**Insulation between core and clamp, 12,000 a year**

A transformer's core may be earthed at one point only, yet steel clamps grip its yokes on both faces. Design the layer that keeps a clamp off its yoke; there are four such places in each unit.

From mid-length and the yoke's outer edge:

- The yoke face is 450 mm long and 90 mm high.
- The clamp is longer than the yoke and covers the first 70 mm of height. Its flat face lies between 10 and 60 mm.
- Two 14 mm bolt sleeves pass through at ±90 mm, 35 mm up.
- Two bare M10 bolts pass beyond the yoke's ends, at ±240 mm.
- Coil wedges lie against the limbs from 92 mm up.

The four bolts pull with 3 kN each. The windings beside it average 190 °C at full load, and the finished core is dipped in varnish and baked.

A second contact between clamp and core could close a loop through the earth, so the layer must cover every place where the two steels could meet.

The sheet is 460 × 88 mm. It stands 5 mm past each end of the yoke and stops 5 mm short of the bare bolts, so those need no holes. In height it runs 18 mm past the clamp's edge and ends 4 mm below the wedges. Two 14.5 mm holes fit over the sleeves, which also locate it.

Aramid board stands the heat of the windings and the varnish bake. It is pressed only lightly: 12,000 / (450 × 50) = 0.5 MPa over the clamp's flat face. I made it 1 mm thick.

A flat sheet with two round holes, wanted 12,000 times a year, suits a steel-rule die: outline and holes are cut in one stroke.

CAD program (CadQuery, mm):

```python
"""Clamp liner. Aramid board between clamp and yoke"""

import cadquery as cq

LIMB_PITCH = 180
LINER_T, LINER_L, LINER_H = 1, 460, 88
CLAMP_H = 70
YOKE_BOLT_X = LIMB_PITCH / 2
SLEEVE_HOLE = 14.5
BOTH = (-1, 1)

liner = (
    cq.Workplane("XZ")
    .center(0, LINER_H / 2)
    .rect(LINER_L, LINER_H)
    .center(0, CLAMP_H / 2 - LINER_H / 2)
    .pushPoints([(s * YOKE_BOLT_X, 0) for s in BOTH])
    .circle(SLEEVE_HOLE / 2)
    .extrude(-LINER_T)
)

result = liner
```
